A player sets the travel of a telegraph key with this screw, by fingers alone. It runs in an M4 thread through the lever's tail, which is 3 mm thick, and its tip lands on a metal plinth when the key is released.

Datum: the top face of the tail. In the normal setting the tip is 15.8 mm below it. A 7 mm high lock nut sits on the screw directly under the tail. The player should be able to lower the tip by at least 0.3 mm. The knob's travel changes by about 3.3 times the tip's movement, so the setting must be fine enough to feel.

The key's spring presses the tip down with 18 N at rest, and the tail tilts by 1.9 degrees. Stay within 15 mm above the tail. It is on show and handled indoors. One per key, 2,000 a year.

With 18 N on it, strength is no issue; fingers and looks decide. I turn it from free-cutting brass C360 and have it nickel plated.

The M4 shank is 20 mm long. In the normal setting 4.2 mm of it stands above the tail, which covers the 0.3 mm of adjustment with room to spare. The head, 9.5 mm across and 4.5 mm high, has its rim knurled for the fingers. Its top is then 8.7 mm above the tail, inside the 15 mm allowed.

The standard 0.7 mm pitch is fine enough: a tenth of a turn moves the tip by 0.07 mm and the knob's travel by about 0.23 mm.

Under the head the thread ends in a relief 0.9 mm wide, so that the threading tool can run out. A 0.5 mm chamfer leaves a 3 mm flat at the tip. With the tail tilted, the edge of this flat is what touches the plinth.

The part in FreeCAD (millimetres):

```python
"""Tail screw. z = 0 is the underside of the head, 4.2 mm above the top face of the tail in the normal setting."""

import FreeCAD as App
import Part
from FreeCAD import Vector

PITCH = {3: 0.5, 4: 0.7, 8: 0.75, 12: 0.75}  # M8 and M12 are fine threads
BREAK = 0.5
TAIL_THREAD, TAIL_L, TAIL_HEAD_D, TAIL_HEAD_H = 4, 20, 9.5, 4.5
RELIEF_W = 0.9
size = TAIL_THREAD
length = TAIL_L
head_d = TAIL_HEAD_D
head_h = TAIL_HEAD_H

head = Part.makeCylinder(head_d / 2, head_h)
rims = [e for e in head.Edges if isinstance(e.Curve, Part.Circle)]
head = head.makeChamfer(BREAK, rims)

relief = Part.makeCylinder(size / 2 - 0.7 * PITCH[size], RELIEF_W, Vector(0, 0, -RELIEF_W))

shank = Part.makeCylinder(size / 2, length - RELIEF_W, Vector(0, 0, -length))
tip = [e for e in shank.Edges if e.BoundBox.ZMax < -length / 2]
shank = shank.makeChamfer(BREAK, tip)

result = head.multiFuse([relief, shank]).removeSplitter()
Part.show(result)
```
